In a robot's wrist a toothed-belt pulley drives a small mitre gear through a short shaft in two angular-contact bearings. All have 10 mm bores and sit in this order from the gear's front face: gear 10.1 mm long, shims 1.5, bearing 8, shims 2, bearing 8, pulley 13. The pulley's outer end has a recess 2 mm deep for a 12 mm washer. Gear and pulley have keyways for 3 × 8 mm keys. One pull from the pulley's end must clamp the whole row, so that the shims alone set the gear's mesh and the bearings' preload. In front of the gear, the teeth of its mate come within 9.3 mm of the shaft's axis. Torque is 0.53 N·m at peak, speed up to 5,900 rpm, reversing. We build 500 a year.

Clamping from one end needs a head at the other. The head is a 14 mm disc 1.4 mm thick, in one piece with the shaft, and clears the teeth of the gear's mate by 9.3 - 7 = 2.3 mm. The rest is a single straight journal, so every piece slides on from the same side.

The journal is 10.01 mm, slightly tight in the bearings' inner rings, which turn under the belt's pull. It ends half a millimetre short of the washer's seat in the pulley. An M4 screw in its tapped end therefore presses on the pulley and not on the shaft, and squeezes the row against the head.

The two keyways are 1.8 mm deep and lie on one side, so they are milled in one clamping. At peak each key carries 0.53 / 0.005 = 106 N over about 5 × 1.2 mm, or 18 MPa. C45, turned from bar, needs no hardening for that.

The part in FreeCAD (millimetres):

```python
"""J6 input shaft, along z: the gear's front face is on z = 52.4, the pulley toward +z. z = 0 is on the axis of J6, the wrist's last joint."""

import math
import FreeCAD as App
import Part
from FreeCAD import Vector

Z = Vector(0, 0, 1)
SNUG = 0.02  # a large ball bearing's journal is so much over its size (m5), a small one's less; every outer ring slides into a seat of H7

PITCH = {3: 0.5, 4: 0.7, 5: 0.8, 6: 1, 8: 1.25, 10: 1.5, 12: 1.75}
TAP_DRILL = {3: 2.5, 4: 3.3, 5: 4.2, 6: 5, 8: 6.8, 10: 8.5, 12: 10.2}
PULLEY_FACE = 10.6
PULLEY_FLANGE = 1.2
PULLEY_W = PULLEY_FACE + 2 * PULLEY_FLANGE
BEARING_6900 = (10, 22, 6)
BEARING_7000 = (10, 26, 8)
WRIST_BELT_Y = 88.5
J6_MODULE = 1
J6_PINION_TEETH = 22
J6_GEAR_TEETH = 61
J6_CENTRES = J6_MODULE * (J6_PINION_TEETH + J6_GEAR_TEETH) / 2
MITRE_MODULE = 1.5
MITRE_TEETH = 20
MITRE_FACE = 7
MITRE_BACK = 21
J6_KEY = (3, 8)


def turned(profile):
    """A solid of revolution about z from its corners (r, z)."""
    points = [Vector(r, 0, z) for r, z in profile]
    face = Part.Face(Part.makePolygon(points + points[:1]))
    return face.revolve(Vector(0, 0, 0), Z, 360)


def tapped_holes(size, length, grip, points):
    """Plain at the major diameter; the hole runs on at the tap drill's size."""
    r, core, top = size / 2, TAP_DRILL[size] / 2, -grip
    end = top - (length - grip + 2 * PITCH[size])
    drilled = end - 2 * PITCH[size]
    hole = turned([(0, top), (r, top), (r, end), (core, end), (core, drilled), (0, drilled - core * math.tan(math.radians(20)))])
    return [hole.translated(p) for p in points]


MITRE_NOSE = 9.5
MITRE_TOE = (MITRE_TEETH / 2 + 1.25 / math.sqrt(2)) * MITRE_MODULE * (1 - MITRE_FACE * math.sqrt(2) / (MITRE_MODULE * MITRE_TEETH))  # its front face, from the apex
PULLEY_END, PULLEY_RECESS, END_WASHER = WRIST_BELT_Y + PULLEY_W / 2, 2, (4.3, 12, 1)
INPUT_END = PULLEY_END - PULLEY_RECESS - 0.5
INPUT_END_SCREW = (4, 10, 0.5 + END_WASHER[2], [Vector(0, 0, PULLEY_END - PULLEY_RECESS + END_WASHER[2])])  # draws gear, bearings and pulley together
J6_JOURNAL = BEARING_6900[0] + SNUG / 2
MITRE_KEY_Z = (MITRE_TOE + MITRE_BACK) / 2
INPUT_KEYS = [J6_CENTRES + MITRE_KEY_Z, WRIST_BELT_Y - 1.2]


def keyways(d, key, middles):
    """Keyways on the shaft's -x side. key: width and length."""
    width, length = key
    x, r, h = 0.6 * width - d / 2, width / 2, (length - width) / 2
    slot = Part.Wire([
        Part.Arc(Vector(x, r, h), Vector(x, 0, h + r), Vector(x, -r, h)).toShape(),
        Part.LineSegment(Vector(x, -r, h), Vector(x, -r, -h)).toShape(),
        Part.Arc(Vector(x, -r, -h), Vector(x, 0, -h - r), Vector(x, r, -h)).toShape(),
        Part.LineSegment(Vector(x, r, -h), Vector(x, r, h)).toShape(),
    ])
    keyway = Part.Face(slot).extrude(Vector(-width, 0, 0))
    return [keyway.translated(Vector(0, 0, z)) for z in middles]


start, shoulder, edge = J6_CENTRES + MITRE_NOSE, J6_CENTRES + MITRE_TOE, 0.4
collar_r, journal_r = 14 / 2, J6_JOURNAL / 2
shaft = turned([
    (0, start),
    (collar_r - edge, start),
    (collar_r, start + edge),
    (collar_r, shoulder - edge),
    (collar_r - edge, shoulder),
    (journal_r, shoulder),
    (journal_r, INPUT_END - edge),
    (journal_r - edge, INPUT_END),
    (0, INPUT_END),
])
for tool in keyways(BEARING_7000[0], J6_KEY, INPUT_KEYS) + tapped_holes(*INPUT_END_SCREW):
    shaft = shaft.cut(tool)

result = shaft
Part.show(result)
```
